The floor plate of a greenhouse spraying cart ties two chassis rails together and closes the room above them. Positions are (x, y) in mm from the front axle's middle, x rearward.

- Lies on 30 mm wide rails at y = ±70.
- Carries a plastic cover: x −125 to 757, y ±118, front corners R75. M5 screws at (80, ±107) and (640, ±107); it grows up to 6 mm between them. One more M5 at (0, −102).
- A rim rod surrounds the nose, inside radius 88 about (−185, 0).
- Passages: chain loop 67 × 11 at (0, −41); 28 mm boss at (−235, 0); 20 mm cable grommet at (143, 38).
- M6 screws at (±53, −34). Two more, 22 apart on y = −39, slide together between x = 77 and 121.
- M8 knob at (746, 36).
- Wet, with crop chemicals; 60 a year.

One sheet of 3 mm 304, laser cut and folded, resists the chemicals and welds to the rails. All openings come from the same cut, so cover, chain and boss line up without marking out.

The plan follows the cover's foot with 2 to 3 mm to spare, 8 mm along the folded edges, then narrows to a round nose of 88 mm radius that fits inside the rim rod.

The long edges overhang the rails by 41 mm. Lips folded down along them, from x = 45 to 750, keep them stiff.

The front cover screws have round 5.5 mm holes and fix the cover. The rear ones have slots with 6 mm of travel, so a hot cover slides instead of buckling. The two sliding screws share one slot, 44 mm between its end centres. The chain gets 76 × 20 mm, which leaves about 4 mm at each side.

The part in OpenSCAD (millimetres):

```openscad
// Deck.

$fn = 192;

CLEAR_5 = 5.5;
CLEAR_6 = 6.6;
CLEAR_8 = 9;
DECK_T = 3;
DECK_HALF = 120;
DECK_REAR = 760;
DECK_LIP = 18;
DECK_LIP_FROM = 45;
DECK_LIP_TO = 750;
NOSE_X = -185;
NOSE_R = 88;
BOSS_D = 28;
SENSOR_HOLE = [143, 38];
SENSOR_HOLE_D = 20;
DRIVE_CHAIN_Y = -41;
PAN_HALF = 39;
PAN_NEAR = -55;
PAN_FAR = -13;
PAN_SCREW_X = 53;
SLIDER_TRAVEL = 22;
SLIDER_SCREW_X = [99, 121];
SLIDER_SCREW_Y = -39;
COVER_FRONT = -125;
COVER_NOSE_R = 75;
COVER_SCREW_X = [80, 640];
COVER_SCREW_Y = 107;
COVER_GROWTH = 6;  // the rear screws slide so far in the deck, from a cold cover to a hot one
SLOT_TAB_AT = [0, -102];
BOOM_X = -235;
LOCK_AT = [746, 36];

PAN_Y = (PAN_NEAR + PAN_FAR) / 2;
eps = 0.01;

// A slot along x, with that distance between the centres of its ends.
module slot(length, d) {
    hull()
        for (side = [-1, 1])
            translate([side * length / 2, 0]) circle(d = d);
}

module plan() {
    front_r = COVER_NOSE_R + 2;
    rear_r = 5;
    hull()
        for (side = [-1, 1]) {
            translate([COVER_FRONT - 2 + front_r, side * (DECK_HALF - front_r)]) circle(front_r);
            translate([DECK_REAR - rear_r, side * (DECK_HALF - rear_r)]) circle(rear_r);
        }
    translate([NOSE_X, 0]) {
        circle(NOSE_R);
        translate([0, -NOSE_R]) square([-NOSE_X, 2 * NOSE_R]);
    }
}

// The area under a bent sheet's skin, with that bend radius, down to the height bottom.
module under_bends(radius, bottom) {
    hull() {
        for (side = [-1, 1])
            translate([side * DECK_HALF, -DECK_T]) circle(radius);
        translate([-DECK_HALF - radius, bottom]) square([2 * (DECK_HALF + radius), 1]);
    }
}

// The section of the sheet with its two lips bent down.
module bent_strip() {
    difference() {
        under_bends(2 * DECK_T, DECK_T - DECK_LIP);
        under_bends(DECK_T, DECK_T - DECK_LIP - 1);
    }
}

module holes() {
    // way for the drive chain
    translate([0, DRIVE_CHAIN_Y])
        offset(r = 5) square([2 * PAN_HALF - 12, 10], center = true);
    translate([BOOM_X, 0]) circle(BOSS_D / 2 + 0.2);
    translate(SENSOR_HOLE) circle(d = SENSOR_HOLE_D);
    for (side = [-1, 1]) {
        translate([COVER_SCREW_X[0], side * COVER_SCREW_Y]) circle(d = CLEAR_5);
        translate([COVER_SCREW_X[1], side * COVER_SCREW_Y]) slot(COVER_GROWTH, CLEAR_5);
        translate([side * PAN_SCREW_X, PAN_Y]) circle(d = CLEAR_6);
    }
    translate(SLOT_TAB_AT) circle(d = CLEAR_5);
    translate([(SLIDER_SCREW_X[0] + SLIDER_SCREW_X[1] - SLIDER_TRAVEL) / 2, SLIDER_SCREW_Y])
        slot(SLIDER_SCREW_X[1] - SLIDER_SCREW_X[0] + SLIDER_TRAVEL, CLEAR_6);
    translate(LOCK_AT) circle(d = CLEAR_8);
}

module deck() {
    difference() {
        union() {
            linear_extrude(DECK_T) plan();
            translate([DECK_LIP_FROM, 0, 0])
                rotate([90, 0, 90])
                    linear_extrude(DECK_LIP_TO - DECK_LIP_FROM) bent_strip();
        }
        translate([0, 0, -eps]) linear_extrude(DECK_T + 2 * eps) holes();
    }
}

deck();
```
